This clamp keeps the fixed axle of a robotic mower's wheel motor from turning and from sliding out. It bears on a flat of the 15 mm axle, 6.3 mm from the centre, 38.4 mm long and 8.1 mm wide, which is the datum; four M5 x 35 screws with 8.5 mm heads, at ±13 mm along and across the axle, run down to threads that begin 22.8 mm below it, and each pulls with 2 kN. The motor's torque peaks at 10 N m, the place is wet, nothing limits the room above, and the yearly need is 20,000.

Four screws press the clamp on the flat with 8 kN. It lifts only when the torque passes 8,000 N x 4.06 mm, half the flat's width, which is 32 N m: three times the motor's peak.

The screws stand 13 mm off the axle's middle and bend the clamp with about 44 N m. A plain plate 38 mm wide and 5 mm thick would see some 280 MPa, beyond the yield of die-cast aluminium. Two ribs, 12 mm high, run across the axle and bring it down to about 85 MPa. They stand close to the middle, so the screws' heads pass beside them.

Ribs and holes come free in a die casting, so it is A380, cast with its holes and tumbled. With 5 mm under the heads, the screws reach 7.2 mm into their threads.

The plate is 38 mm long, so it lies between the flat's ends with 0.2 mm at each and keeps the axle from sliding.

CAD program (CadQuery, mm):

```python
"""Axle clamp. Its underside, z = 0, bears on the axle's flat. Four screws at 2 kN hold 32 N m there before it lifts; the motor gives 10."""

import cadquery as cq
from math import radians, tan

DRAFT = tan(radians(1.0))
CLAMP_SIZE = (38, 38)
CLAMP_T = 5
CLAMP_RIB_H = 12
CLAMP_SPOTS, CLAMP_HOLE_D = [(x, y) for x in (-13, 13) for y in (-13, 13)], 5.5


def peg(spots, height, d, draft):
    """Round posts or holes that are d across at z = 0, and grow upward by their draft."""
    cone = cq.Solid.makeCone(d / 2, d / 2 + draft * height, height)
    return cq.Workplane("XY").pushPoints(spots).eachpoint(lambda loc: cone.moved(loc))


def rib(length, y, z_tip, z_root, thickness, draft):
    """A straight drafted rib along x, of that length and thickness at its tip."""
    growth = 2 * draft * (z_tip - z_root)
    return (
        cq.Workplane("XY", origin=(0, y, z_root))
        .rect(length + growth, thickness + growth)
        .workplane(offset=z_tip - z_root)
        .rect(length, thickness)
        .loft(ruled=True)
    )


reach = CLAMP_SIZE[0] / 2 - 2

bottom = cq.Sketch().rect(*CLAMP_SIZE).vertices().fillet(5)
top = cq.Sketch().rect(CLAMP_SIZE[0] - 0.6, CLAMP_SIZE[1] - 0.6).vertices().fillet(4.7)
clamp = (
    cq.Workplane("XY")
    .placeSketch(bottom, top.moved(cq.Location(cq.Vector(0, 0, CLAMP_T))))
    .loft(ruled=True)
)

for y in (-4.5, 4.5):
    clamp = clamp.union(rib(2 * reach, y, CLAMP_T + CLAMP_RIB_H, CLAMP_T - 1, 3.6, 2 * DRAFT))

# the feet of both ribs
clamp = clamp.edges(
    cq.selectors.BoxSelector(
        (-reach - 1, -reach - 1, CLAMP_T - 0.1),
        (reach + 1, reach + 1, CLAMP_T + 0.1),
        boundingbox=True,
    )
).fillet(0.8)

clamp = clamp.cut(peg(CLAMP_SPOTS, CLAMP_T, CLAMP_HOLE_D, 4 * DRAFT))

result = clamp
```
